This bracket is the fixed half of a drone arm's fold joint, set in a nylon body. Datum: pivot axis z, up; x toward the lock, y outward; mm.

- Arm knuckle: eye 20 thick, radius 11.5. With washers and play it needs z −12.5 to 11.3. It swings 122° and must stop at both ends. Its outer face, which meets the stop when folded, runs from x 21, y 36 tangent to the eye when the arm is open.
- Pivot screw: 6 diameter above; below, it runs in a sleeve of 7.97.
- Lock at x 45: barrel 7.9 below z −0.6, with a 9.5 head below z −11; stem 4 above. A 6 mm spring stands on z 5.5. An 8 mm button must stop at z 14.
- Knuckle's lock lug: 7 thick, centred on z 0, x 36 to 52; when locked, its inner face is at y −8, from x 40.5 to 52.
- Three leads, up to 3.4 thick, pass from behind.
- Body room: x −20 to 55, y −17 to 8, z −22 to 18; access from below.
- Load: 44 N along z, 354 from the pivot.
- 240 a year.

44 N at 354 mm is 15.6 N m. Taken by the two pivot holes alone, 27.9 mm apart, it is 560 N on each, or 22 MPa in the upper one. 7075-T6 carries that with thin jaws: 4.2 mm above and 4 mm below. Milling from a block suits 240 a year and keeps pivot and lock holes true to each other.

The fork's inner corners have a 3.2 mm radius for a 6 mm cutter, and its mouth flares by 0.5 mm to lead the knuckle in. The floor of the lug's slot, at y −8.05, stops the open arm; an ear beyond the pivot stops the folded one. As drawn, it does so about 2° early: the ear's edge lies at x −7.3, which is right for 122°, but the 3.2 mm corner leaves it at x −6.7 at z 10, where the knuckle's upper edge strikes it at 119.7°. Beside the ear, that corner must be cut to a 1.2 mm radius with a long 2 mm cutter; it then begins at z 10.1, clear of the knuckle.

The lock hole is stepped: 10 mm for the pin's head, 8 for the barrel, 4.2 for the stem, 6.6 for the spring and 8.4 for the button, whose floor at z 14 ends its travel. A 26 × 15 mm window in the back passes the leads. Two M3 threads from below, one in a local boss, hold the bracket while its epoxy sets and afterwards.

The part in CadQuery (millimetres):

```python
"""Clevis A."""

import math
import cadquery as cq

FOLD = 122
PIN_D = 6
LOCK_X, LOCK_TRAVEL = 45, 4.5
ROOT_X = 21
EYE_R = 11.5
WEDGE_Y = 36
LUG_Y = -8
LUG_STOP = LUG_Y - 0.05  # within the play of the lock pin, which springs up home with the arm held against it
THRUST_D = 8
JAW_TOP, JAW_UPPER, JAW_LOWER, JAW_BOTTOM, JAW_BOSS = 15.5, 11.3, -12.5, -16.5, -19  # 0.5 of play until the nut is tightened
JAW_Y, MOUTH_Y, EAR_Y, BACK_Y = 6.5, -12.2, -10, -14.5
JAW_X, EAR_X, MOUTH_X, LUG_GAP, JAW_LEAD = (-9, 52), -16.5, 37.5, 4, 0.5
CLEVIS_SCREWS = [(17, -5, JAW_BOSS), (45, -9.8, JAW_BOTTOM)]
CLEVIS_WINDOW = (7, 33, 7.5)  # from, to, half height
BARREL_D, STEM_D, BUTTON_D = 8, 4, 8
BARREL_Z = (-11, -0.6)
BARREL_HEAD = (9.5, 1)
SPRING_SEAT = 5.5
BUTTON_Z = 18.5
SPRING_D = 6


def slab(x0, x1, y0, y1, z0, z1):
    return cq.Workplane("XY", origin=(x0, y0, z0)).box(x1 - x0, y1 - y0, z1 - z0, centered=False)


def post(x, y, z0, z1, d):
    return cq.Workplane("XY", origin=(x, y, z0)).circle(d / 2).extrude(z1 - z0)


def clevis_outline(y0, y1, x0=JAW_X[0]):
    """Seen from outside, with a boss under the lower jaw for one screw. From EAR_X it is the back, whose ear stops the folded arm."""
    x, x1 = CLEVIS_SCREWS[0][0], JAW_X[1]
    boss_roots = cq.selectors.BoxSelector((x - 8, y0, JAW_BOTTOM - 0.1), (x + 8, y1, JAW_BOTTOM + 0.1))
    return (
        cq.Workplane("XZ", origin=(0, y1, 0))
        .polyline([
            (x0, JAW_BOTTOM), (x - 7.5, JAW_BOTTOM), (x - 4.5, JAW_BOSS), (x + 4.5, JAW_BOSS),
            (x + 7.5, JAW_BOTTOM), (x1, JAW_BOTTOM), (x1, JAW_TOP), (x0, JAW_TOP),
        ])
        .close()
        .extrude(y1 - y0)
        .edges(boss_roots).fillet(3.5)
        .edges("|Y and <Z").fillet(1)
        .edges("|Y and (<X or >X)").fillet(2)
    )


def fold_stop_x():
    """Where the knuckle's outer face crosses the ears' plane when the arm is folded."""
    normal = math.atan2(WEDGE_Y, ROOT_X) + math.acos(EYE_R / math.hypot(ROOT_X, WEDGE_Y)) + math.radians(FOLD)
    return (EYE_R - EAR_Y * math.sin(normal)) / math.cos(normal)


def fork(x, y):
    return slab(x, MOUTH_X, y, JAW_Y + 1, JAW_LOWER, JAW_UPPER).edges("|Y").fillet(3.2)


x0, x1, h = CLEVIS_WINDOW
mouth_rim = cq.selectors.BoxSelector(
    (JAW_X[0] - 1, JAW_Y - 0.1, JAW_LOWER - 0.1), (MOUTH_X + 0.1, JAW_Y + 0.1, JAW_UPPER + 0.1)
)

block = (
    clevis_outline(EAR_Y - 1, JAW_Y)
    .union(clevis_outline(BACK_Y, EAR_Y, EAR_X))
    .cut(fork(-30, EAR_Y))
    .cut(fork(fold_stop_x(), MOUTH_Y))
    .edges(mouth_rim).chamfer(JAW_LEAD)
    .cut(slab(MOUTH_X - 1, 60, LUG_STOP, JAW_Y + 1, -LUG_GAP, LUG_GAP))  # its floor stops the unfolded arm
    .cut(slab(x0, x1, BACK_Y - 1, 0, -h, h).edges("|Y").fillet(5))
    .cut(post(0, 0, 0, JAW_TOP, PIN_D))
    .cut(post(0, 0, JAW_BOTTOM, 0, THRUST_D))
)

for x, y, z in CLEVIS_SCREWS:
    block = block.cut(post(x, y, z, z + 7.5, 3)).cut(post(x, y, z, z + 9.5, 2.5))

block = (
    block
    .cut(post(LOCK_X, 0, JAW_BOTTOM, BARREL_Z[0], BARREL_HEAD[0] + 0.5))
    .cut(post(LOCK_X, 0, JAW_BOTTOM, 0, BARREL_D))
    .cut(post(LOCK_X, 0, 0, JAW_TOP, STEM_D + 0.2))
    .cut(post(LOCK_X, 0, SPRING_SEAT, JAW_TOP, SPRING_D + 0.6))
    .cut(post(LOCK_X, 0, BUTTON_Z - LOCK_TRAVEL, JAW_TOP, BUTTON_D + 0.4))
)

result = block
```
